Connect the negative terminals of three pulse capacitors, which stand in a row inside a benchtop generator.
- Terminals: M4 studs in one line, at 0, 28 and 78 mm. Each rises 10 mm from a flat shoulder 12 mm across, and all shoulders are level.
- The capacitors stand loose side by side until they are strapped, so the distance between two studs can be 1 mm out.
- On top of the connection, each stud takes a washer 0.8 mm thick and 9 mm across, and a locknut 5 mm high. Under its washer, the stud at 0 also takes the ring lug, about 1 mm thick, of the lead to the pulse board.
- Current: short pulses; an arc in the load is estimated at 260 A for about a millisecond.
- Insulated leads run close by and mustn't be chafed.
- Indoor air at 10 to 40 °C; the joints must stay bright for years.
- Yearly need: 1,000.

Three level studs in a line need only a flat strip. I cut it by laser from 1.5 mm copper, tumble it to take off the burrs, and tin it so that the contact faces don't tarnish.

The strip is 92 x 14 mm. Its holes are 5.5 mm, which gives each M4 stud 1.5 mm of play, so a distance that is 1 mm out still fits. The 9 mm washers cover them.

At a hole (14 − 5.5) × 1.5 = 12.75 mm² of copper is left. An arc of 260 A makes that 20 A/mm², harmless for a millisecond.

Bar, washer and locknut take 1.5 + 0.8 + 5 = 7.3 mm of the 10 mm stud, and about 8.3 mm where the lug is added, so the nut's locking part is fully engaged. The ends are half-rounds about the outer holes: they keep 4.25 mm of copper round each and leave no corner to chafe a lead.

The model, in OpenSCAD:

```openscad
// Bus bar, with its underside at z = 0.
// x = 0 is the middle of the row of capacitors; the first stud is at x = -50.

$fn = 96;

SHEET = 1.5;
CAP_X = 28;
CAP_WIDTHS = [20, 36, 64];
CAP_XS = [for (k = [0 : len(CAP_WIDTHS) - 1]) CAP_X + sum(CAP_WIDTHS, k) + CAP_WIDTHS[k] / 2];
STACK_X = CAP_X + sum(CAP_WIDTHS, len(CAP_WIDTHS)) / 2;
BAR_W = 14;

// Sum of the first n values of v.
function sum(v, n) = n <= 0 ? 0 : v[n - 1] + sum(v, n - 1);

// Round holes of diameter d at the given places.
module holes(d, places) {
    for (place = places)
        translate(place)
            circle(d = d);
}

linear_extrude(height = SHEET)
    difference() {
        hull()
            for (x = [CAP_XS[0], CAP_XS[len(CAP_XS) - 1]])
                translate([x - STACK_X, 0])
                    circle(d = BAR_W);
        holes(5.5, [for (x = CAP_XS) [x - STACK_X, 0]]);
    }
```
